A belt pulley outside a robot's wrist drives a mitre gear inside it. The shaft between them is yours; 400 a year.

Take the mitre pair's apex as zero. The gear has an 8 mm bore, its back at 20 mm and a 3 mm cross pin at 16.8. Its teeth push at 9.7 mm, on a radius of 9.7 mm. Two ball bearings 12 × 24 × 6 sit at 20 to 26 and 32.5 to 38.5 mm, with a lip seal for a 12 mm shaft between them. The pulley, bore 12 and 13 mm long, starts at 38.5; it is driven by a 4 × 4 × 12 key whose top stands 7.5 mm from the axis, and it must slide on last. The belt runs at 45 mm and pulls 100 N at the peak torque of 1.9 N m. Speed reaches 5,600 rpm.

No teeth are cut on this shaft and the torque is small, so C45 turned from bar is strong enough. Only the seal's track needs more.

It steps up once: Ø8 for the mitre gear from 8 to 20 mm, then 12 mm to the end at 51.5. Through the bearings it is 0.01 mm over size for a light press. Under the pulley it is 0.02 under, so the pulley slides on by hand. The keyway is 2.5 mm deep and runs out at the shaft's end, where the key slides in.

The weakest section is the Ø8 end with its 3 mm pin hole. About 68 mm³ of torsion modulus is left there, so 1.92 N m gives 28 MPa. The gear's teeth bend it as well: 1.92 N m on their radius of 9.7 mm is 198 N, 7.1 mm from the pin. That is 1.41 N m on the 18 mm³ of bending modulus left, or 78 MPa, and 92 MPa together with the torsion. The hole's edge about doubles this, and C45 stands some 250 MPa in reversed bending, so it holds.

The belt pulls 9.5 mm outside the outer bearing's middle, and the bearings are 12.5 apart. The outer one takes 100 × 22 / 12.5 = 176 N from this pull alone; belt preload and the gear's force come on top. The seal's lip runs at 3.5 m/s at full speed. It needs at least 45 HRC there, about 420 HB, and a track ground without a spiral. Plain C45 has about 200 HB, and turning leaves a spiral that can pump grease past the lip. So the shaft is induction-hardened from 27 to 32 mm, 1 mm deep and to at least 50 HRC. From 20 to 37.5 mm it is turned 0.2 mm over size, and after hardening that whole length is plunge-ground in one cut to 12.01 mm, which trues the bearings' seats as well. The lip's wear is still to be tested.

The part in CadQuery (millimetres):

```python
"""Cross shaft."""

import cadquery as cq

WRIST_MOTOR_SHAFT = 12
KEY_SIZE = 4
KEY_TOP = 7.5
PULLEY_FACE, PULLEY_RIM, PULLEY_BOSS = 11, 1.5, 0.5
MODULE = 1
PINION_TEETH = 28
RING_TEETH = 58
PINION_Y = MODULE * (PINION_TEETH + RING_TEETH) / 2
MITRE_BACK = 20
MITRE_BORE = 8
MITRE_PIN = 16.8
PINION_BEARING = (12, 28, 8)
TRUNNION_END = 81.5
MITRE_TOE, JOURNAL_R, MITRE_R = 8, PINION_BEARING[0] / 2 + 0.005, MITRE_BORE / 2 - 0.01
MITRE_END = [(0, MITRE_TOE), (MITRE_R - 0.3, MITRE_TOE), (MITRE_R, MITRE_TOE + 0.3), (MITRE_R, MITRE_BACK), (JOURNAL_R - 0.3, MITRE_BACK), (JOURNAL_R, MITRE_BACK + 0.3)]
CROSS_END = TRUNNION_END + PULLEY_BOSS + PULLEY_FACE + PULLEY_RIM - PINION_Y
PULLEY_R = WRIST_MOTOR_SHAFT / 2 - 0.01
CROSS_SHAFT = [*MITRE_END, (JOURNAL_R, TRUNNION_END - PINION_Y - 1), (PULLEY_R, TRUNNION_END - PINION_Y), (PULLEY_R, CROSS_END - 0.4), (PULLEY_R - 0.4, CROSS_END), (0, CROSS_END)]  # induction-hardened from 27 to 32 for the seal's lip, then plunge-ground from 20 to 37.5
KEY_START = TRUNNION_END + PULLEY_BOSS - PINION_Y

shaft = cq.Workplane("XZ").polyline(CROSS_SHAFT).close().revolve(360, (0, 0), (0, 1))

pin_hole = (
    cq.Workplane("YZ", origin=(MITRE_BORE / 2, 0, MITRE_PIN))
    .circle(3 / 2)
    .extrude(-(MITRE_BORE + 1))
)

keyway = (
    cq.Workplane("YZ", origin=(KEY_TOP - KEY_SIZE, 0, KEY_START + 8))
    .rect(KEY_SIZE, 16)
    .extrude(3)
    .edges("|X")
    .fillet(1.5)
)

result = shaft.cut(pin_hole).cut(keyway)
```
